A servo moves each of our drone's two ailerons through an arm and a horn, both 28 mm long. Design the link between their ball joints, without the joints themselves.

The joint centres are 78 mm apart. Each joint is a bought rod end with an M4 thread, which runs from 6.5 to 19 mm from its centre. A locknut 2 mm thick sits against each one. The length must be adjustable at assembly.

The servo's peak torque is 2 N m, so the link sees up to 79 N, with the arms at their full throw of 25°, push and pull, reversing constantly. It lies wholly in the open air at the back of the wing and gets wet. We need 120 a year.

At 79 N the link is hardly stressed, so the M4 joints and the weather decide it. I use straight 304 stainless wire, which needs no coating.

The wire is 3.5 mm thick, because an M4 thread is rolled from about its pitch diameter. From wire only 0.1 mm thicker it comes out too large for the rod end. Rolling cuts no fibres, which helps under a reversing load. On the thread's 8.8 mm² the force makes 9 MPa. Buckling of the 3.5 mm wire over 78 mm starts near 2.3 kN.

The rod is 60 mm long, so each end starts 9 mm from its joint's centre. That gives 10 mm of thread in the rod end. With the 2 mm locknut this uses 12 of the 14 mm that are threaded, and the rest is for adjustment.

The part in build123d (millimetres):

```python
"""Aileron pushrod."""

import math
from functools import cache
from build123d import *

RIGHT, LEFT = SIDES = (-1, 1)
ADD = Mode.ADD
CUT = Mode.SUBTRACT
CHORD = 280
INCIDENCE = 4
WING_Z = 130
FOIL = [  # corners of a 14% section with 2% camber, each with its radius
    (CHORD, 1.1, 0), (85, 15.5, 600), (22, 13.5, 80), (0, 4.5, 7), (0, -6.5, 8),
    (26, -20, 100), (74, -24.9, 470), (155, -24.2, 600), (CHORD, -1.1, 0),
]
AILERON_CHORD = 52
HORN_Y = 1060
HORN_THICK = 3
AILERON_SERVO = (150, -4.5)
SERVO_FACE = 17
LONG_ARM = 28
ROD_D = 3.5  # about the pitch diameter of M4, for rolling
ROD_THREAD = 14
ROD_END_WIDTH = 7
ROD_START = 9
ROD_PLAY = 0.15


def polar(radius, angle):
    return Vector(radius * math.cos(math.radians(angle)), radius * math.sin(math.radians(angle)))


def facing(point, normal, x=(1, 0, 0)):
    """A place at the point, with z along the normal and x as near to the given one as it can be."""
    normal, x = Vector(normal).normalized(), Vector(x)
    return Plane(point, x - normal * x.dot(normal), normal).location


def peg(places, diameter, low, high, mode=CUT):
    """A hole or a boss along z of each place, in the part that is being built."""
    with Locations(*[place * Pos(0, 0, (low + high) / 2) for place in places]):
        Cylinder(diameter / 2, high - low, mode=mode)


HERE = [Location()]
ALONG_X = Rot(0, 90, 0)
WING = Pos(0, 0, WING_Z) * Rot(0, -INCIDENCE, 0)


class Linkage:
    """A servo and a lever with equal arms, joined by a pushrod. The faces of both arms lie in the plane."""

    def __init__(self, plane, servo, pivot, arm, angle, case):
        heading = math.degrees(math.atan2(pivot[1] - servo[1], pivot[0] - servo[0]))
        distance = math.dist(servo, pivot)
        self.plane, self.pivot = plane, plane * Pos(*pivot)
        self.servo = plane * Pos(*servo, -SERVO_FACE) * Rot(0, 0, case)
        self.arm = plane * Pos(*servo, -SERVO_FACE) * Rot(0, 0, angle)
        self.lever = self.pivot * Rot(0, 0, angle)
        self.eyes = [plane * Pos(Vector(centre) + polar(arm, angle)) * Rot(0, 0, heading + turn) for centre, turn in ((servo, 0), (pivot, 180))]
        self.length = round(distance) - 2 * ROD_START
        self.rod = self.eyes[0] * Pos((distance - self.length) / 2, 0, ROD_PLAY + ROD_END_WIDTH / 2) * ALONG_X


WEDGE = [math.degrees(math.atan2(FOIL[k][1] - FOIL[j][1], FOIL[k][0] - FOIL[j][0])) for k, j in ((0, 1), (-1, -2))]
AILERON_SET = sum(WEDGE) / 2
HINGE = Vector(CHORD, 0) - polar(AILERON_CHORD, AILERON_SET)


def aileron_link(side):
    plane = WING * facing((0, side * (HORN_Y + HORN_THICK / 2), 0), (0, side, 0))
    return Linkage(plane, (AILERON_SERVO[0], -side * AILERON_SERVO[1]), (HINGE.X, -side * HINGE.Y), LONG_ARM, side * 90, 180)


AILERON_LINKS = [aileron_link(side) for side in SIDES]


@cache
def make_pushrod(length):  # M4 rolled on both ends
    with BuildPart() as part:
        peg(HERE, ROD_D, 0, length, ADD)
        for start in (0, length - ROD_THREAD):
            peg(HERE, 4, start, start + ROD_THREAD, ADD)
    return part.part


result = [make_pushrod(link.length) for link in AILERON_LINKS][0]
```
